Inside a dog buckle, two latch arms and a 3 mm coil spring lie on a base plate. This part shuts them in and also keeps the leash ring's bar in place. Take x along the collar, y across, z toward the neck.

The base plate's face is at z = 4.75; from x = −3.6 toward low x it curves up on an 8 mm radius. Two rivets offer shoulders at z = 7.95 and 4.5 mm ends, at x = 8.5, y = ±5.5. The ring's 4 mm bar is centred at x = −3.6, z = 6.85 and is straight for 20 mm. The ring must swing from lying along the strap to just past square. There its legs stop on the base plate's shoulders, at x = −1.4, whose lower edge is at z = 2.75. The housing starts at x = 13.4. The cover's flanks, when squeezed, come in to about y = ±12.6.

The ring pulls up to 400 N, mostly against the base plate, but at times along the collar. Wet; 40,000 a year.

Flat over the latch, curled over the ring: one strip does both. It is 2 mm annealed 304, soft enough to curl tightly in a progressive die.

The flat part sits on the rivets' shoulders through two 4.6 mm holes, which leaves 3.2 mm above the base plate, just enough for the 3 mm spring. It is 24 mm wide, to stay clear of the squeezed flanks, and ends 0.2 mm before the housing.

Toward the ring it rises and wraps over the bar at 2.1 mm inside radius, a tenth of a millimetre of play. The wrap goes on to 100 degrees past the top. Its lip then stands well under a millimetre from the rising base plate, and a 4 mm bar can't get out. The curl is 20 mm wide, the length of the bar's straight part.

The weak case is a leash pulling well past square, which works to open the curl. The ring then levers on the base plate's shoulders, 4.1 mm below the bar's centre, with the leash some 24 mm below it. So 400 N along the collar, toward the housing, drives the bar into the curl with about 1900 N. At annealed strength, 210 MPa, a strip of 20 by 2 mm bends open at about 1350 N, so the curl holds only if curling has hardened it enough. That needs a pull test, at 400 N in that direction, on hand-curled samples before the die is cut.

CAD program (CadQuery, mm):

```python
"""Keeper. x and y are the brief's; z = 0 is the flat part's underside, at z = 7.95 in the brief."""

from math import acos, cos, degrees, radians, sin
import cadquery as cq

PLATE = 2
PLAY = 0.25
CASE_T = 1.5
MOUTH = 13.4
RECESS_H = 1
INSERT_BEND_X = -3.6
INSERT_Z = CASE_T + RECESS_H + PLAY
DECK = INSERT_Z + PLATE
SEAT_R, SEAT_W, SEAT_WRAP = 2.1, 20, 100
RING_X, RING_Z = INSERT_BEND_X, DECK + SEAT_R
KEEPER_HALF = 12
PIVOT_X = 8.5
PIVOT_Y = 5.5
TENON = 4.5
COLLAR_L = 1
ARM_PLAY = 0.1
JOURNAL_L = PLATE + 2 * ARM_PLAY
KEEPER_Z = DECK + JOURNAL_L + COLLAR_L


def both_sides(half):
    """The corners (x, y, radius) of an outline that is symmetric about x."""
    return half + [(x, -y, r) for x, y, r in reversed(half)]


def around(centre, radius, angle):
    """The point (x, z) on a circle, at an angle from the top towards +x."""
    return (centre[0] + radius * sin(radians(angle)), centre[1] + radius * cos(radians(angle)))


PIVOTS = [(PIVOT_X, -PIVOT_Y), (PIVOT_X, PIVOT_Y)]
RIVET_HOLE = TENON + 0.1
SEAT_RISE = degrees(acos(1 - (RING_Z + SEAT_R - KEEPER_Z) / (SEAT_R + 2 * PLATE)))
SEAT_X = RING_X + (SEAT_R + 2 * PLATE) * sin(radians(SEAT_RISE))
KEEPER_SIDE = [(SEAT_X + 1.5, SEAT_W / 2, 1), (SEAT_X + 3.5, KEEPER_HALF, 1.5), (MOUTH - 0.2, KEEPER_HALF, 3)]

# all but the ring's seat
corners = both_sides([(SEAT_X, SEAT_W / 2, 0)] + KEEPER_SIDE)
keeper = cq.Workplane("XY").polyline([c[:2] for c in corners]).close().extrude(PLATE)
for x, y, r in KEEPER_SIDE:
    corner_edges = cq.selectors.BoxSelector((x - 0.1, -y - 1, -1), (x + 0.1, y + 1, PLATE + 1))
    keeper = keeper.edges("|Z").edges(corner_edges).fillet(r)
keeper = keeper.faces(">Z").workplane(origin=(0, 0, 0)).pushPoints(PIVOTS).hole(RIVET_HOLE)

# the seat: a bend up from the plate, then a wrap over the ring
RISE_CENTRE = (SEAT_X, 2 * PLATE)
RING_CENTRE = (RING_X, RING_Z - KEEPER_Z)
WRAP_MID = (SEAT_RISE - SEAT_WRAP) / 2
seat = (
    cq.Workplane("XZ")
    .moveTo(SEAT_X, 0)
    .threePointArc(
        around(RISE_CENTRE, 2 * PLATE, 180 + SEAT_RISE / 2),
        around(RISE_CENTRE, 2 * PLATE, 180 + SEAT_RISE),
    )
    .threePointArc(around(RING_CENTRE, SEAT_R, WRAP_MID), around(RING_CENTRE, SEAT_R, -SEAT_WRAP))
    .lineTo(*around(RING_CENTRE, SEAT_R + PLATE, -SEAT_WRAP))
    .threePointArc(
        around(RING_CENTRE, SEAT_R + PLATE, WRAP_MID),
        around(RING_CENTRE, SEAT_R + PLATE, SEAT_RISE),
    )
    .threePointArc(around(RISE_CENTRE, PLATE, 180 + SEAT_RISE / 2), (SEAT_X, PLATE))
    .close()
    .extrude(SEAT_W / 2, both=True)
)

result = keeper.union(seat)
```
